Each post of a cart's bumper hoop turns when something is hit. A lever on the post holds a safety switch closed at rest and lets it go when the post turns. 400 a year.

Datum: the post's axis; x toward the chassis wall, y along the lever.

- The post ends in a 16 mm stainless journal that rises 10 mm above its bush.
- The wall is at x = 22. The lever must rest on it between y = 52 and 64, pressed by 0.7 N m.
- The switch's roller is at y = 38; its free tip is at x = 5 and must be held 2 mm in.
- After 30 degrees of swing away from the wall, the lever's far side meets an 8 mm pin whose centre is at (−23.5, 18.7).
- The hoop can then put up to 50 N m through the lever.
- It mustn't slip on the post.
- Floors are washed now and then, and the posts are bare.

The roller has to be held at x = 7 while the wall is at 22, so the lever is a 14 mm wide bar with a heel that steps out 15 mm at its end. The heel takes the rest position, and the switch never serves as a stop.

I cut it from 10 mm stainless 304, which needs no coating beside the bare post and fills the journal's height. The heel lies at y = 54 to 62. Round the post the bar widens to a 28 mm hub, reamed to 16.03 mm.

A 5 mm cross pin through hub and journal carries the torque: 50 N m over 16 mm is 3.1 kN on each shear face, or 160 MPa. It can't work loose as a clamp could. At the stop pin 50 N m makes 1.8 kN, and where the bar leaves the hub that bends it with about 90 MPa. The outline is laser-cut; only the two holes need machining.

The part in CadQuery (millimetres):

```python
"""Bumper lever. About its post: it holds the switch's plunger in, and its heel rests on the chassis wall."""

import cadquery as cq

PIN_GRIP = 0.02
TUB_X = -335
TUB_L = 360
TUB_FRONT = TUB_X - TUB_L / 2
SIDE_BOX_L = 142
SIDE_BOX_X = TUB_FRONT - SIDE_BOX_L
BUMPER_POST_X = -679
BUMPER_JOURNAL = 16
BUMPER_GAP = SIDE_BOX_X - BUMPER_POST_X
LEVER_T = 10
LEVER_HUB = 28
LEVER_L = 62
LEVER_HEEL = 8
LEVER_PIN_D = 5
PLUNGER_TIP = 17
LEVER_PRESS = 2
LEVER_HALF = BUMPER_GAP - PLUNGER_TIP + LEVER_PRESS

heel = LEVER_L - LEVER_HEEL
arm = (
    cq.Workplane("XY")
    .polyline([(-LEVER_HALF, 0), (LEVER_HALF, 0), (LEVER_HALF, heel), (BUMPER_GAP, heel), (BUMPER_GAP, LEVER_L), (-LEVER_HALF, LEVER_L)])
    .close()
    .extrude(LEVER_T)
    .edges(cq.selectors.NearestToPointSelector((LEVER_HALF, heel, LEVER_T / 2)))
    .fillet(3)
    .edges("|Z and >X")
    .fillet(2)
    .edges("|Z and <X and >Y")
    .fillet(8)
)
hub = cq.Workplane("XY").circle(LEVER_HUB / 2).extrude(LEVER_T)
bore = cq.Workplane("XY").circle((BUMPER_JOURNAL + 0.03) / 2).extrude(LEVER_T)
pin_hole = (
    cq.Workplane("YZ", origin=(-LEVER_HUB / 2, 0, LEVER_T / 2))
    .circle((LEVER_PIN_D - PIN_GRIP) / 2)
    .extrude(LEVER_HUB)
)

result = arm.union(hub).cut(bore).cut(pin_hole)
```
